When a palletizing robot's slewing axis runs away, a swinging stop hits a rubber buffer, and this part behind the buffer must take up the energy once and then be replaced. It stands in a 65 mm gap between the flat face of an iron lug and the buffer's steel foot, 50 mm across, with an M12 screw running along its middle from lug to buffer. The stop's pivot lies 86 mm to the side of the tube's axis, so its face tilts by up to 27° as it drives the buffer back. The flat top of the iron base is 3 mm below the tube. It has to absorb 6.7 kJ within 40 mm of travel, and in normal work it only carries the buffer, in a dusty warehouse. We need 600 a year, plus spares.

The part must fail in a controlled way: 6.7 kJ over less than 40 mm calls for a steady force of about 170 kN or more. A plain steel tube that folds along its axis gives that, and costs one saw cut at each end.

I take precision tube of S235, 50 mm outside and 40 mm bore, cut to the 65 mm gap. Its section is 707 mm². Folding at about 280 MPa it holds 200 kN, and over 38 mm that makes 7.6 kJ. With half the wall, 2.5 mm, the section is 373 mm² and the energy only about 4 kJ, too little. The folding stress is an estimate, to be proved in a press. The sum also takes the folding as even, which it won't be: a tilt of 27° over 50 mm presses one side of the tube about 25 mm further than the other. So the 7.6 kJ is not assured until the press's plate swings as the stop does, about a pivot 86 mm from the tube's axis, with the buffer and screw in place.

The outside matches the buffer's foot, so the whole wall is loaded. The bore leaves 14 mm all round the M12 screw for folds that turn inward. Folds that turn outward stand out by more than the 3 mm below the tube and will press on the base, so the test needs a floor at that height too. There are no holes or notches. Paint all over keeps rust off.

CAD program (CadQuery, mm):

```python
"""Crush tube."""

import cadquery as cq

CRUSH_TUBE = (40, 50, 65)  # behind each J1 buffer: it folds by 38 at about 200 kN, which is 7.6 kJ for the 6.7 of a driven runaway at full reach, and is then replaced

tube = cq.Workplane("XY").circle(CRUSH_TUBE[1] / 2).circle(CRUSH_TUBE[0] / 2).extrude(CRUSH_TUBE[2])

result = tube
```
